A servo motor's holding brake needs a housing that also carries the encoder. Datum: the cover's mouth, on the rear bracket; heights run rearward.

- Bracket: spigot 153.93 mm, 5 high, sealed by a 1.5 mm O-ring.
- M8 threads for the cover lie 10 mm ahead of the mouth, at (47, −77), (77, 47), (−47, 77), (−77, −47). Two screw heads, 13 mm across and 10 high, stand on the bracket at (77, −47) and (−77, 47).
- Brake: 142 mm across, back face at 36, pilot 45.93 × 3, six M5 threads on a 62 mm circle; 43 N m.
- Encoder: face at 46, pilot 75.93 × 5.5 with O-ring, four M4 screws on 109 mm at 45°.
- Two-pin socket toward +x: axis at 19.5, face 98.5 from the shaft, body 15.9 mm, four M3 screws 18.3 apart.
- Keys for M12 mounting screws pass at (±70.7, ±70.7).
- Coolant splash; 6,000 yearly.

Brake and encoder must share one axis, so the cover is a single A356 gravity die casting, turned from both sides. A slide in the die forms the socket's boss.

- The brake bears on a 4 mm floor between 36 and 40, with a 46 mm pilot hole. Its M5 screws go in from the 76 mm encoder recess, which the encoder then closes.
- Only the floor's middle is machined. Eight ribs under the 4 mm roof and the four bosses for the encoder's screws stop short of the brake.
- The long housing screws bear on steps at 35.5, open to the flats and corners for a key. Their holes are cored.
- Two notches, 11 mm deep, clear the heads on the bracket.
- The corners are hollowed to R13 for the mounting screws' keys.
- Counterbores at mouth and recess take the O-rings.

CAD program (CadQuery, mm):

```python
"""Brake cover."""

import math
import cadquery as cq

SIDE = 176
FLAT_W = 114  # each flat of the body, between the hollow corners
HOLLOW_R = 13  # room for the M12 mounting screws
EDGE_R = 2.5
SCREW_X, SCREW_Y = 47, 77  # housing screws, M8
SCREW_HOLE = 9
NOTCH_W, NOTCH_H = 19, 11  # room for a screw's head and washer
STOCK = 1.2
DRAFT = 1.5
CORE_DRAFT = 2.5
CAST_R = 1.5
LEAD = 0.5
SPIGOT_H = 5
GLAND_W = 1.2
GLAND_H = 2
CORNER_D = 230
RIB_T = 4
COVER_H, COVER_STEP_Z, COVER_EDGE_R = 46, 35.5, 1
COVER_BORE, COVER_WALL, COVER_PAD_D = 154, 4, 124
COVER_FLOOR_Z, COVER_HOLE_D, COVER_BOSS_D, COVER_PAD_H = 36, 46, 10, 0.5
BRAKE_SOCKET_Z, BRAKE_BOSS_X, BRAKE_BOSS_W = 19.5, 98.5, 28
BRAKE_SCREW_PCD = 62
BASE_PILOT_D = 76
RECESS_DEPTH = 6
BASE_SCREW_PCD = 109
SOCKETS = {  # MIL-DTL-5015 box sockets: flange, hole pitch, thread, barrel length, rear body, rear length
    "power": (44.5, 34.9, 38.1, 19, 34.9, 8),  # size 24, 1 1/2-18 UNEF
    "encoder": (41.3, 31.8, 34.9, 20, 31.8, 8),  # size 22, 1 3/8-18 UNEF
    "brake": (25.4, 18.3, 15.9, 14.5, 15.9, 7),  # size 10SL, 5/8-24 UNEF
}
SOCKET_PLAY = 0.5
PITCH = {2.5: 0.45, 3: 0.5, 4: 0.7, 5: 0.8, 8: 1.25}
TAP_DRILL = {2.5: 2.05, 3: 2.5, 4: 3.3, 5: 4.2, 8: 6.8}
CLEARANCE = {3: 3.4, 4: 4.5, 5: 5.5}
DRILL_POINT = 140
BASE_THREAD = 6.5
BOSS_THREAD = 7


def polar(radius, angle):
    return radius * math.cos(math.radians(angle)), radius * math.sin(math.radians(angle))


def circle_of(pcd, count, first=0):
    return [polar(pcd / 2, first + 360 * k / count) for k in range(count)]


def square_of(pitch):
    return [(i * pitch / 2, j * pitch / 2) for i, j in ((1, 1), (-1, 1), (-1, -1), (1, -1))]


def lean(height, angle=DRAFT):
    return height * math.tan(math.radians(angle))


LONG_SCREWS = [(SCREW_X, -SCREW_Y), (SCREW_Y, SCREW_X), (-SCREW_X, SCREW_Y), (-SCREW_Y, -SCREW_X)]
SHORT_SCREWS = [(SCREW_Y, -SCREW_X), (-SCREW_Y, SCREW_X)]
BRAKE_SCREWS = circle_of(BRAKE_SCREW_PCD, 6)
BASE_SCREWS = circle_of(BASE_SCREW_PCD, 4, 45)


def turned(points, radius=0):
    """A half section (r, z), revolved about Z; corners off the axis are rounded by radius."""
    half = cq.Sketch().polygon([*points, points[0]])
    if radius:
        half = half.vertices("not <X").fillet(radius).reset()
    return cq.Workplane("XZ").placeSketch(half).revolve(360, (0, 0, 0), (0, 1, 0))


def drafted(sketch, z, depth, angle):
    """A sketch drawn down from the height z by depth, narrowing by the draft angle."""
    return cq.Workplane("XY").placeSketch(sketch).extrude(depth, taper=angle).mirror("XY").translate((0, 0, z))


def placed(shape, points, plane):
    """A copy of the shape at each point of the plane."""
    return cq.Workplane(plane).pushPoints(points).eachpoint(lambda loc: shape.moved(loc), True)


def level(z):
    return cq.Plane.XY(origin=(0, 0, z))


def core_pin(diameter, depth, angle=CORE_DRAFT):
    """A cored hole from z = 0 down."""
    return cq.Solid.makeCone(diameter / 2 - lean(depth, angle), diameter / 2, depth, cq.Vector(0, 0, -depth))


def drilled_depth(size, depth):
    return depth + 1.6 * PITCH[size]


def tapped_hole(size, depth):
    """A blind tapped hole from z = 0 down, with the tap drill's point."""
    core, drilled = TAP_DRILL[size] / 2, drilled_depth(size, depth)
    point = lean(core, 90 - DRILL_POINT / 2)
    return turned([(0, 0), (size / 2, 0), (size / 2, -depth), (core, -depth), (core, -drilled), (0, -drilled - point)]).val()


def body_outline():
    """The section of the body: a square with four hollow corners."""
    a, b = SIDE / 2, FLAT_W / 2
    points = [(a, -b), (a, b), (b, b), (b, a), (-b, a), (-b, b), (-a, b), (-a, -b), (-b, -b), (-b, -a), (b, -a), (b, -b)]
    return (
        cq.Sketch()
        .polygon([*points, points[0]])
        .vertices("not(<X or >X or <Y or >Y)")
        .fillet(HOLLOW_R)
        .reset()
        .vertices("<X or >X or <Y or >Y")
        .fillet(EDGE_R)
        .reset()
    )


def notch_outline(screws):
    """Room round each screw's head, open to its flat and to the hollow corner."""
    reach = 2 * NOTCH_W
    centres = [(x + math.copysign(reach / 2, x), y + math.copysign(reach / 2, y)) for x, y in screws]
    return (
        cq.Sketch()
        .push(centres)
        .rect(NOTCH_W + reach, NOTCH_W + reach)
        .reset()
        .vertices()
        .fillet(NOTCH_W / 2 - 0.5)
        .reset()
    )


def rib_outline(inner, outer, count):
    """The roots of radial ribs."""
    return cq.Sketch().parray((inner + outer) / 2, 0, 360, count).rect(outer - inner, RIB_T).reset()


def gland_path(diameter, face, way):
    """The mouth of a bore with its O-ring counterbore and lead-in; way points into the metal."""
    r = diameter / 2
    return [(r + GLAND_W + 0.3, face), (r + GLAND_W, face + way * 0.3), (r + GLAND_W, face + way * GLAND_H), (r, face + way * GLAND_H)]


def removed(path, z):
    """What a turning tool takes: all between its path and the height z."""
    return turned([(path[0][0], z), *path, (path[-1][0], z)])


RECESS_Z = COVER_H - RECESS_DEPTH
COVER_MOUTH_PATH = [*gland_path(COVER_BORE, 0, 1), (COVER_BORE / 2, SPIGOT_H + 1), (COVER_BORE / 2 - 2, SPIGOT_H + 3)]
COVER_FLOOR_PATH = [(BASE_PILOT_D / 2 + COVER_WALL + 2, COVER_FLOOR_Z), (COVER_HOLE_D / 2 + LEAD, COVER_FLOOR_Z), (COVER_HOLE_D / 2, COVER_FLOOR_Z + LEAD), (COVER_HOLE_D / 2, RECESS_Z + 2)]
RECESS_PATH = [*gland_path(BASE_PILOT_D, COVER_H, -1), (BASE_PILOT_D / 2, RECESS_Z), (COVER_HOLE_D / 2 - 2, RECESS_Z)]
BRAKE_SOCKET_FACE = cq.Plane(origin=(BRAKE_BOSS_X, 0, BRAKE_SOCKET_Z), xDir=(0, 0, -1), normal=(1, 0, 0))


def brake_lead_way():
    pin = core_pin(SOCKETS["brake"][4] + 2 * SOCKET_PLAY, BRAKE_BOSS_X - COVER_BORE / 2 + 4, 2)
    return placed(pin, [(0, 0)], BRAKE_SOCKET_FACE)


def brake_cover_casting():
    top, floor, bore_r = COVER_H - COVER_PAD_H, COVER_FLOOR_Z - STOCK, COVER_BORE / 2 - STOCK
    roof, well_r = top - COVER_WALL, BASE_PILOT_D / 2 + COVER_WALL

    casting = (
        cq.Workplane(level(-STOCK))
        .placeSketch(body_outline())
        .extrude(top + STOCK, taper=DRAFT)
        .faces(">Z")
        .edges()
        .fillet(COVER_EDGE_R)
    )
    casting = casting.cut(drafted(notch_outline(LONG_SCREWS), top, top - COVER_STEP_Z, CORE_DRAFT))
    short_notches = cq.Workplane(level(-STOCK)).placeSketch(notch_outline(SHORT_SCREWS)).extrude(NOTCH_H + STOCK, taper=CORE_DRAFT)
    casting = casting.cut(short_notches)
    casting = casting.union(turned([(0, top), (COVER_PAD_D / 2 + 0.3, top), (COVER_PAD_D / 2, COVER_H + STOCK), (0, COVER_H + STOCK)]))

    boss = (
        cq.Workplane("YZ", origin=(SIDE / 2 - 3, 0, BRAKE_SOCKET_Z))
        .placeSketch(cq.Sketch().rect(BRAKE_BOSS_W, BRAKE_BOSS_W).vertices().fillet(4).reset())
        .extrude(BRAKE_BOSS_X - SIDE / 2 + 3, taper=CORE_DRAFT)
    )
    casting = casting.union(boss)

    room = [(0, -STOCK - 2), (bore_r, -STOCK - 2), (bore_r - lean(roof, 2), roof), (well_r + 0.5, roof), (well_r, floor), (0, floor)]
    casting = casting.cut(turned(room, CAST_R))

    rib_h = roof + 1 - COVER_FLOOR_Z - COVER_PAD_H
    casting = casting.union(drafted(rib_outline(well_r - 1, bore_r + 1, 8), roof + 1, rib_h - 1, 2 * CORE_DRAFT))
    casting = casting.union(placed(core_pin(COVER_BOSS_D, rib_h, 2 * CORE_DRAFT), BASE_SCREWS, level(roof + 1)))

    well = [(0, COVER_H + STOCK), (BASE_PILOT_D / 2 - STOCK, COVER_H + STOCK), (BASE_PILOT_D / 2 - STOCK - 0.3, RECESS_Z + STOCK),
            (COVER_HOLE_D / 2 - STOCK, RECESS_Z + STOCK), (COVER_HOLE_D / 2 - STOCK - 0.3, floor), (0, floor)]
    casting = casting.cut(turned(well))

    screw_pin = core_pin(SCREW_HOLE + 2 * lean(COVER_STEP_Z + STOCK), COVER_STEP_Z + STOCK, DRAFT)
    screw_pin = screw_pin.rotate(cq.Vector(0, 0, 0), cq.Vector(1, 0, 0), 180)
    casting = casting.cut(placed(screw_pin, LONG_SCREWS, level(-STOCK)))
    return casting.cut(brake_lead_way())


cover = brake_cover_casting()
for path in ([(COVER_BORE / 2, 0), (CORNER_D / 2, 0)], COVER_MOUTH_PATH, [*COVER_FLOOR_PATH, (0, RECESS_Z + 2)]):
    cover = cover.cut(removed(path, -2))
for path in ([(BASE_PILOT_D / 2, COVER_H), (COVER_PAD_D / 2 + 1, COVER_H)], RECESS_PATH):
    cover = cover.cut(removed(path, COVER_H + 2))
cover = cover.cut(cq.Workplane("XY").pushPoints(BRAKE_SCREWS).circle(CLEARANCE[5] / 2).extrude(COVER_H))
cover = cover.cut(placed(tapped_hole(4, BASE_THREAD), BASE_SCREWS, level(COVER_H)))
cover = cover.cut(placed(tapped_hole(3, BOSS_THREAD), square_of(SOCKETS["brake"][1]), BRAKE_SOCKET_FACE))

result = cover
```
